Hub for the right-hand mecanum wheels of a small chassis. Two pieces of this one design, face to face, should make a hub, so 12,000 pieces a year. Datum: axle z, wheel's middle plane z = 0.

Nine rollers, 40° apart, turn on 3 mm pins, 52 long with 0.9 mm points. Each pin's middle is 39 mm from the axle at z = 0, tilted 45°. For the roller on +x, the +z end leans toward −y. A roller is 19 across at its middle and needs 45.6 mm between its end stops.

The axle has a 12 mm hexagon ending 9.5 short of the middle plane, then a 7.9 spigot reaching 9.5 beyond it, closed by a 10 mm washer. A 52 mm wheel centre drops into the outer side. Five 2.9 mm screws on a 27 mm circle, the first on +x, go through both halves into it.

Worst loads: 60 N on one roller, 1.2 N m drive. Keep within z = ±23 and inside the 97 mm rolling circle. No slides in the tool.

Skewed pin holes would need slides, so I put the joint through the pins. Each half has nine lugs with a seat for one end of each pin, open at the joint face, and the other half shuts it. The whole shape then draws along the axle, in black ABS with 0.7° of draft. Only the pegs, the web's holes and the wall at each pin's point have none; they are all under 5 mm long.

A seat grips its pin by 0.06 mm, so rollers stand in one half while the other goes on. Its sides flare by 8° as a lead-in, and its end holds the pin's point so that the pin can't skew. The lugs are 4.2 thick.

Both halves have the same boss. On the inner side its 12.1 socket takes the hexagon, and on the outer side it takes the washer. A sleeve with an 8 mm bore rides on the spigot, cored round to avoid a thick lump.

The drum is bored 52.2 for the wheel centre, over a 2.5 web with five screw holes. Two pegs and two holes in the web line the halves up.

CAD program (FreeCAD, mm):

```python
"""Right hub."""

from math import cos, radians, sin, tan

import FreeCAD as App
import Part
from FreeCAD import Vector

BEAM_LENGTH = 150
SHEET = 2
M3_CLEAR = 3.4
BOSS_LENGTH = 6.5
LEAD_IN = 0.3
COUPLING_LENGTH = 20.5
COUPLING_GAP = 1.5
HEX_AF, HEX_LENGTH, COUPLING_PLAY = 12, 5.5, 0.1  # the usual 12 mm wheel hexagon
WHEEL_D, WHEEL_THICK, TRACK = 97, 45, 222
ROLLERS, ROLLER_ANGLE, ROLLER_CIRCLE = 9, 45, 78
CORE_LENGTH = 41.5
CORE_SWELL = 0.3  # the nylon core grows so much longer in room air, and the lugs leave room for it
COLLAR = 0.3
FLANGE_THICK = 1.2
THRUST_RING = 0.2
PIN_D = 3
PIN_LENGTH = 52
PIN_POINT = 0.9
ROLLER_PLAY = 0.2
SEAT_GRIP, SEAT_FLARE, SEAT_END_PLAY = 0.06, 8, 0.05
LUG_THICK, EAR_RADIUS, EAR_EDGE = 4.2, 4.4, 0.8
EAR_ARC, EAR_SIDES = (-30, 63), (8, 9)
FLANK_GAP, FLANK_SLOPE, FLANK_THICK, KEEL_RADIUS = 13.7, 37, 3, 2.5
RIM_APOTHEM, STAR_THICK = 39.5, 2
DISH_D, DISH_DEPTH = 59, 3
DRUM_WALL, HUB_WEB, WEB_RADIUS, DRAFT = 2, 2.5, 1, 0.7
PEG_D, PEG_CIRCLE, PEG_ANGLES = 3, 42, (36, -108)
CENTRE_D = 52
CENTRE_PLAY = 0.2
SPOKES = 5
WHEEL_BORE = 8
HUB_BOSS_D, HEX_FLOOR_THICK, HUB_SCREW_CIRCLE = 18, 3, 27
HUB_SLEEVE_D, HUB_CORE_D = 11.4, 14.4

X_AXIS, Y_AXIS, Z_AXIS = Vector(1, 0, 0), Vector(0, 1, 0), Vector(0, 0, 1)


def polar(radius, angle):
    return Vector(radius * cos(radians(angle)), radius * sin(radians(angle)), 0)


def slope(angle):
    return tan(radians(angle))


def regular_polygon(apothem, sides, z=0, rotation=0):
    """A closed wire round the Z axis, with a corner at the angle of rotation."""
    radius = apothem / cos(radians(180 / sides))
    points = [polar(radius, rotation + 360 / sides * i) + Vector(0, 0, z) for i in range(sides)]
    return Part.makePolygon(points + points[:1])


def around(shape):
    """One copy of the shape for each roller."""
    return [shape.rotated(Vector(0, 0, 0), Z_AXIS, 360 / ROLLERS * i) for i in range(ROLLERS)]


FACE_X = BEAM_LENGTH / 2 - SHEET
COUPLING_Z, WHEEL_Z = BOSS_LENGTH + COUPLING_GAP, TRACK / 2 - FACE_X
HEX_FLOOR = WHEEL_Z - COUPLING_Z - COUPLING_LENGTH
HUB_BOSS_TOP = HEX_FLOOR + HEX_LENGTH
HUB_FACE = WHEEL_THICK / 2
LUG_AT = (CORE_LENGTH + CORE_SWELL) / 2 + COLLAR + FLANGE_THICK + THRUST_RING + ROLLER_PLAY
ROLLER_PLANE = App.Placement(Vector(ROLLER_CIRCLE / 2, 0, 0), App.Rotation(X_AXIS, -ROLLER_ANGLE))


def over_rollers():
    """All that the rollers leave free for the hub's rim: each has a flank on one side and a lug on the other."""
    roof = HUB_FACE - STAR_THICK
    lug_foot = LUG_AT / sin(radians(ROLLER_ANGLE))
    x = ROLLER_CIRCLE / 5
    points = [Vector(x, -FLANK_GAP / slope(FLANK_SLOPE), 0),
              Vector(x, lug_foot, 0),
              Vector(x, lug_foot - roof / slope(ROLLER_ANGLE), roof),
              Vector(x, (roof - FLANK_GAP) / slope(FLANK_SLOPE), roof)]
    room = Part.Face(Part.makePolygon(points + points[:1])).extrude(Vector(WHEEL_D / 2, 0, 0))

    height = Vector(0, 0, HUB_FACE)
    rim = Part.Face(regular_polygon(WHEEL_D / 2, ROLLERS)).extrude(height)
    rim = rim.cut(Part.Face(regular_polygon(CENTRE_D / 2 - DRUM_WALL, ROLLERS)).extrude(height))
    rim = rim.cut(around(room)).removeSplitter()
    long_edges = [e for e in rim.Edges if e.Length > WHEEL_D / 5]
    keels = sorted(long_edges, key=lambda e: e.CenterOfMass.z)[:ROLLERS]
    return rim.makeFillet(KEEL_RADIUS, keels)


def valley():
    """The hollow in the hub's face between the back of a lug and the next roller's flank."""
    flank = App.Placement(Vector(0, 0, FLANK_GAP), App.Rotation(X_AXIS, FLANK_SLOPE))
    next_flank = App.Placement(Vector(0, 0, 0), App.Rotation(Z_AXIS, 360 / ROLLERS)) * flank
    hollow = Part.makeBox(WHEEL_D * 0.6, WHEEL_D / 2, HUB_FACE,
                          Vector(-WHEEL_D * 0.3, -WHEEL_D / 4, LUG_AT + LUG_THICK))
    above = Part.makeBox(2 * WHEEL_D, 2 * WHEEL_D, WHEEL_D, Vector(-WHEEL_D, -WHEEL_D, FLANK_THICK))
    return hollow.transformed(ROLLER_PLANE.toMatrix()).common(above.transformed(next_flank.toMatrix()))


def ear():
    """The rounded top of a lug, round the pin."""
    rise, fall = (polar(EAR_RADIUS, angle) for angle in EAR_ARC)
    shoulder = rise + polar(EAR_SIDES[0], EAR_ARC[0] - 90)
    heel = fall + polar(EAR_SIDES[1], EAR_ARC[1] + 90)
    root = -2 * EAR_RADIUS
    arc = Part.Arc(rise, Vector(EAR_RADIUS, 0, 0), fall).toShape()
    sides = Part.makePolygon([fall, heel, Vector(root, heel.y, 0), Vector(root, shoulder.y, 0), shoulder, rise])
    profile = Part.Face(Part.Wire([arc] + sides.Edges))
    profile.translate(Vector(0, 0, LUG_AT - ROLLER_PLAY))
    lug = profile.extrude(Vector(0, 0, LUG_THICK + ROLLER_PLAY))
    top = [e for e in lug.Edges if abs(e.CenterOfMass.z - LUG_AT - LUG_THICK) < 1e-4]
    lug = lug.makeFillet(EAR_EDGE, sorted(top, key=lambda e: e.CenterOfMass.x)[-3:])
    return lug.transformed(ROLLER_PLANE.toMatrix())


def pin_seat():
    """A seat for the pin's end. Its half-round grips the pin, so that a roller stands in one hub half by itself.
    Toward the other half its sides flare as a lead-in. The cone of the pin's point lies in the corner of a wall along the axle and a flat roof."""
    radius, end = (PIN_D - SEAT_GRIP) / 2, PIN_LENGTH / 2 + SEAT_END_PLAY
    depth, rise, point = end - LUG_AT + PIN_D, 2 * EAR_RADIUS, PIN_D / 2 - PIN_POINT
    flare = polar(radius, -SEAT_FLARE)
    far_flare = Vector(-flare.x, flare.y, 0)
    wall = ROLLER_PLANE.multVec(Vector(0, point, end)).y
    roof = ROLLER_PLANE.multVec(Vector(0, -point, end)).z
    wide = flare.x + rise * slope(SEAT_FLARE)
    arc = Part.Arc(flare, Vector(0, -radius, 0), far_flare).toShape()
    sides = Part.makePolygon([far_flare, Vector(-wide, flare.y + rise, 0), Vector(wide, flare.y + rise, 0), flare])
    profile = Part.Face(Part.Wire([arc] + sides.Edges))
    profile.translate(Vector(0, 0, end - depth))
    seat = profile.extrude(Vector(0, 0, depth)).transformed(ROLLER_PLANE.toMatrix())
    corner = Part.makeBox(WHEEL_D, WHEEL_D, WHEEL_D, Vector(0, wall - WHEEL_D, roof - WHEEL_D))
    return seat.common(corner)


def make_left_hub():
    """Half a hub. Two of them, face to face, shut the nine pins in."""
    bore = (CENTRE_D + CENTRE_PLAY) / 2
    wall_top = HUB_FACE - STAR_THICK / 2
    hub = Part.makeLoft([regular_polygon(RIM_APOTHEM, ROLLERS, 0, 180 / ROLLERS),
                         regular_polygon(RIM_APOTHEM - HUB_FACE * slope(DRAFT), ROLLERS, HUB_FACE, 180 / ROLLERS)],
                        True, True)
    hub = hub.fuse(around(ear())).removeSplitter()
    hub = hub.common(over_rollers()).removeSplitter()
    hub = hub.fuse(Part.makeCone(bore + DRUM_WALL, bore + DRUM_WALL + wall_top * slope(DRAFT), wall_top)).removeSplitter()
    hub = hub.cut(around(valley()))
    hub = hub.cut(around(pin_seat())).removeSplitter()
    lip = HUB_FACE - DISH_DEPTH
    dish = Part.makePolygon([Vector(0, 0, HUB_WEB), Vector(bore, 0, HUB_WEB),
                             Vector(bore + (lip - HUB_WEB) * slope(DRAFT), 0, lip),
                             Vector(DISH_D / 2, 0, HUB_FACE), Vector(0, 0, HUB_FACE), Vector(0, 0, HUB_WEB)])
    hub = hub.cut(Part.Face(dish).revolve(Vector(0, 0, 0), Z_AXIS, 360)).removeSplitter()
    # The boss takes the coupling's hexagon in the inner half and the wheel screw's head in the outer one
    boss = Part.makeCone(HUB_BOSS_D / 2, HUB_BOSS_D / 2 - HUB_BOSS_TOP * slope(DRAFT), HUB_BOSS_TOP)
    hub = hub.fuse(boss).removeSplitter()
    hub = hub.makeFillet(WEB_RADIUS, [e for e in hub.Edges if type(e.Curve) is Part.Circle
                                      and abs(e.CenterOfMass.z - HUB_WEB) < 1e-4])
    # It is cored round a sleeve, which sits on the coupling's spigot
    cored = HEX_FLOOR - HEX_FLOOR_THICK
    hub = hub.cut(Part.makeCone(HUB_CORE_D / 2, HUB_CORE_D / 2 - cored * slope(DRAFT), cored))
    hub = hub.fuse(Part.makeCone(HUB_SLEEVE_D / 2, HUB_SLEEVE_D / 2 + cored * slope(DRAFT), cored)).removeSplitter()
    hub = hub.cut(Part.makeCone(WHEEL_BORE / 2 + HEX_FLOOR * slope(DRAFT), WHEEL_BORE / 2, HEX_FLOOR))
    hex_apothem = (HEX_AF + COUPLING_PLAY) / 2
    hexagon = Part.makeLoft([regular_polygon(hex_apothem, 6, HEX_FLOOR),
                             regular_polygon(hex_apothem + HEX_LENGTH * slope(DRAFT), 6, HUB_BOSS_TOP)], True, True)
    hub = hub.cut(hexagon).removeSplitter()
    boss_centre = Vector(0, 0, HUB_BOSS_TOP)
    hub = hub.makeChamfer(LEAD_IN, [e for e in hub.Edges if type(e.Curve) is not Part.Circle
                                    and abs(e.CenterOfMass.z - HUB_BOSS_TOP) < 1e-4
                                    and e.CenterOfMass.distanceToPoint(boss_centre) < HUB_BOSS_D / 2])
    # Screw holes and pegs in the web
    holes = [Part.makeCylinder(M3_CLEAR / 2, HUB_WEB, polar(HUB_SCREW_CIRCLE / 2, 360 / SPOKES * i))
             for i in range(SPOKES)]
    holes += [Part.makeCylinder((PEG_D + CENTRE_PLAY) / 2, HUB_WEB, polar(PEG_CIRCLE / 2, -angle))
              for angle in PEG_ANGLES]
    hub = hub.cut(holes)
    peg_length = HUB_WEB - LEAD_IN
    pegs = [Part.makeCylinder(PEG_D / 2, peg_length, polar(PEG_CIRCLE / 2, angle) - Vector(0, 0, peg_length))
            for angle in PEG_ANGLES]
    hub = hub.fuse(pegs).removeSplitter()
    return hub.makeChamfer(LEAD_IN, [e for e in hub.Edges if abs(e.CenterOfMass.z + peg_length) < 1e-4])


result = make_left_hub().mirror(Vector(0, 0, 0), Y_AXIS)
Part.show(result)
```
